This piece fills the chest of a toy robot and carries its head. Origin on the neck's axis at paper level; x left, y to the tail, z up; mm.

The torso's opening, less 0.1 of play, is a bell: radius 17.5 at z 25.5, 15 at 34.1, 12.5 at 41.2 and 11.1 at 42.7. Two torso bosses, 4.1 across, end at (±13.6, 6.5), z 26.8; 2 mm screws come from below.

The head closes round the neck from front and rear, meeting at y −5. Its bottom plate is flat at z 44.15. Its upper face is at z 46.5 on the seam and rises 3° both ways. The opening is x ±6.1, y −7.1 to 6.1. A gate mark stands under the plate at (7.7, −5).

Two lamp leads with a plug 4.5 × 3.5 must pass up the neck. A child may lean on the head with 50 N, 20 mm ahead of the axis. The front needs a raised field as a badge, at least 12 wide and 8 high overall. Yearly need: 200,000.

The head must neither turn nor nod, yet it closes from two sides. I make bell, collar and neck as one ABS moulding with 1.2 mm walls in the bell.

The collar, 10.7 mm in radius, is the flat seat under the head. A rectangular stem, 12 × 13 mm, keys the head against turning. A lug on each of its faces reaches out 1.6 mm over the head's plate. The lugs' undersides follow the 3° slope and sit 0.05 mm low, so closing the head wedges it down. Leaning 20 mm forward lifts the rear lug with about 30 N, under 3 MPa in shear. Windows under the lugs let the mould's core form them without slides.

The stem's walls are 1.8 mm, which leaves a bore of about 8 × 9 mm for the plug. Two pockets in the bell's flanks take the torso's bosses on 1.3 mm floors. A small pocket in the collar clears the gate mark, and the badge field stands 0.7 mm proud. The field's lower edge and flanks overhang the bell by about 0.5 mm and would lock in a mould that opens only up and down, so a slide forms the field and draws at least 6 mm forward. The gate mark's pocket runs out through the collar's rim, because a closed one would leave a skin of only 0.04 mm there, too thin to fill.

The part in build123d (millimetres):

```python
"""Chest plate. The neck's axis stands at y = -2 here, so each y is 2 less than in the brief."""

from functools import cache
from math import radians, tan
from build123d import *

THIN = 1.2  # inner walls and small pieces
DRAFT = 1
FINE_DRAFT = 0.5  # ribs, bosses and bores
GAP = 0.1  # between mouldings that fit into each other
PASS_D = 2.3
BOSS_D = 4.2
WELL_FLOOR = 1.3
HEAD_Y, HEAD_Z = -7, 63
NECK_Y = -2
BELL = [(17.5, 25.5), (16, 30.3), (15, 34.1), (13.7, 38.5), (12.5, 41.2), (11.1, 42.7)]
COLLAR_R, COLLAR_TOP = 10.7, 44.3
STEM_HALF, STEM_Y, STEM_TOP, STEM_WALL = 6, (-9, 4), 48.8, 1.8
LUG_REACH, SIDE_LUG_Y, END_LUG_HALF = 1.6, (-6.5, 2.5), 3.5  # a lug on each face of the stem
LAND_Z, WEDGE_Z, WEDGE_ANGLE, WEDGE_GRIP = 44.15, 46.5, 3, 0.05  # faces of the head's bottom plate at the seam; the upper one is drawn in under the lugs
BADGE, BADGE_DIP, BADGE_RISE = [(3.5, 29.8), (7.8, 36.4), (6.3, 39.1)], 38.5, 0.7
CHEST_SCREW = (13.6, 4.5)
GATE_X, GATE_POCKET = 7.7, (2.8, 0.45)  # the collar has room for the gate marks under the head
SIDES = (1, -1)  # left, right
LOW = (Align.CENTER, Align.CENTER, Align.MIN)


def both(shape):
    """A feature and its mirror image on the other side."""
    return [shape, shape.mirror(Plane.YZ)]


def grown(sketch, zs, draft):
    """A sketch grown from height zs[0] to zs[1], up or down, narrowing by the draft."""
    with BuildPart() as feature:
        extrude(sketch, amount=abs(zs[1] - zs[0]), dir=(0, 0, 1), taper=draft)
    solid = feature.part if zs[1] > zs[0] else feature.part.mirror(Plane.XY)
    return Pos(Z=zs[0]) * solid


def rib(xs, ys, zs, draft=FINE_DRAFT):
    with BuildSketch() as foot:
        with Locations((sum(xs) / 2, sum(ys) / 2)):
            Rectangle(abs(xs[1] - xs[0]), abs(ys[1] - ys[0]))
    return grown(foot.sketch, zs, draft)


def boss(at, d, zs, draft=FINE_DRAFT):
    """A round boss, or the core pin of a hole, d across at zs[0]."""
    height = abs(zs[1] - zs[0])
    with BuildPart() as feature:
        with Locations(Plane((*at, zs[0]), x_dir=(1, 0, 0), z_dir=(0, 0, zs[1] - zs[0]))):
            if draft:
                Cone(d / 2, d / 2 - height * tan(radians(draft)), height, align=LOW)
            else:
                Cylinder(d / 2, height, align=LOW)
    return feature.part


def hole(at, d, zs):
    return boss(at, d, zs, 0)


def mirrored(half):
    """An outline from its right half."""
    return [*half, *((-x, y) for x, y in reversed(half) if x)]


HEAD = Plane.XZ.offset(-HEAD_Y).location * Pos(Y=HEAD_Z)


def neck_land(way, drop=0):
    """The plate round the neck in the front (way 1) or rear (-1) of the head: flat below, a wedge on top."""
    depth = way * 2 * COLLAR_R
    foot, top = LAND_Z - HEAD_Z, WEDGE_Z - drop - HEAD_Z
    with BuildPart() as land:
        with BuildSketch(Plane.YZ):
            Polygon((foot, 0), (top, 0), (top + abs(depth) * tan(radians(WEDGE_ANGLE)), depth), (foot + abs(depth) * tan(radians(FINE_DRAFT)), depth), align=None)
        extrude(amount=2 * COLLAR_R, both=True)
    return land.part


def turned(profile, inset, foot, top):
    """A dome about the neck's axis through (radius, z) points, thinner by inset, from z = foot to its flat top."""
    curve = Edge.make_spline(profile)
    points = [curve @ (k / 10) + (curve % (k / 10)).rotate(Axis.Z, 90) * inset for k in range(11)]
    with BuildPart() as dome:
        with BuildSketch(Plane.XZ.offset(-NECK_Y)):
            with BuildLine():
                Spline(points)
                Polyline(points[-1], (0, top), (0, foot), (points[0].X + 0.02 * (points[0].Y - foot), foot), points[0])
            make_face()
        revolve(axis=Axis((0, NECK_Y, 0), (0, 0, 1)))
    return dome.part.rotate(Axis((0, NECK_Y, 0), (0, 0, 1)), 90)


@cache
def bell_body(inset=0):
    """The chest plate's bell with its collar, solid, thinner by inset."""
    with BuildPart() as body:
        add(turned(BELL, inset, BELL[0][1] - 1, BELL[-1][1] - inset))
        add(boss((0, NECK_Y), 2 * (COLLAR_R - inset), (BELL[-1][1] - 3, COLLAR_TOP - inset), DRAFT))
    return body.part


def chest_slots(grow, floor):
    """Two pockets in the bell's flanks for the torso's bosses."""
    with BuildSketch() as slot:
        with Locations((CHEST_SCREW[0] + 4, CHEST_SCREW[1])):
            SlotCenterToCenter(8, BOSS_D + 0.4 + 2 * grow)
    return both(grown(slot.sketch, (floor, COLLAR_TOP), -DRAFT))


def gate_room():
    """The pocket under the gate mark, run out through the collar's rim, where a closed one would leave too thin a skin."""
    with BuildSketch() as slot:
        with Locations((2, 0)):
            SlotCenterToCenter(4, GATE_POCKET[0])
    outward = Plane((GATE_X, HEAD_Y, 0), x_dir=(GATE_X, HEAD_Y - NECK_Y, 0), z_dir=(0, 0, 1)).location
    return outward * grown(slot.sketch, (COLLAR_TOP, LAND_Z - GATE_POCKET[1]), DRAFT)


def lug_spans(root=0, grow=0):
    """The plans of the neck's four lugs, reaching by root into the stem."""
    (front, rear), reach = STEM_Y, LUG_REACH + grow
    sides = [((side * (STEM_HALF - root), side * (STEM_HALF + reach)), (SIDE_LUG_Y[0] + GAP - grow, SIDE_LUG_Y[1] - GAP + grow)) for side in SIDES]
    half = END_LUG_HALF - GAP + grow
    return [*sides, ((-half, half), (front + root, front - reach)), ((-half, half), (rear - root, rear + reach))]


@cache
def make_chest_plate():
    foot = BELL[0][1]
    with BuildPart() as room:
        add(bell_body(THIN))
        add(chest_slots(THIN, foot), mode=Mode.SUBTRACT)
    with BuildPart() as badge:
        with BuildSketch(Plane.XZ.offset(-NECK_Y)):
            with BuildLine():
                sides = Polyline(mirrored(BADGE[::-1]))
                ThreePointArc(sides @ 0, (0, BADGE_DIP), sides @ 1)
            make_face()
        extrude(amount=BELL[0][0] + 2, dir=(0, -1, 0))
        add(bell_body(-BADGE_RISE), mode=Mode.INTERSECT)
        chamfer(badge.faces().sort_by(Axis.Y)[0].edges(), BADGE_RISE - 0.1)
    with BuildPart() as plate:
        add(bell_body())
        add(badge.part)
        split(bisect_by=Plane.XY.offset(foot))
        add([HEAD * neck_land(way) for way in SIDES], mode=Mode.SUBTRACT)  # the collar's top is the seat of the head's land
        add(rib((-STEM_HALF, STEM_HALF), STEM_Y, (COLLAR_TOP - 1, STEM_TOP)))
        add(room.part, mode=Mode.SUBTRACT)
        add([rib(xs, ys, (COLLAR_TOP - 2, WEDGE_Z), 0) for xs, ys in lug_spans(0, GAP)], mode=Mode.SUBTRACT)  # windows under the lugs
        add([rib(xs, ys, (WEDGE_Z - 1, STEM_TOP)) - [HEAD * neck_land(way, WEDGE_GRIP) for way in SIDES] for xs, ys in lug_spans(0.5)])
        add(rib((STEM_WALL - STEM_HALF, STEM_HALF - STEM_WALL), (STEM_Y[0] + STEM_WALL, STEM_Y[1] - STEM_WALL), (COLLAR_TOP - 2, STEM_TOP)), mode=Mode.SUBTRACT)
        add(gate_room(), mode=Mode.SUBTRACT)
        add(chest_slots(0, foot + WELL_FLOOR), mode=Mode.SUBTRACT)
        add(both(hole(CHEST_SCREW, PASS_D, (foot, foot + 2))), mode=Mode.SUBTRACT)
    return plate.part


result = make_chest_plate()
```
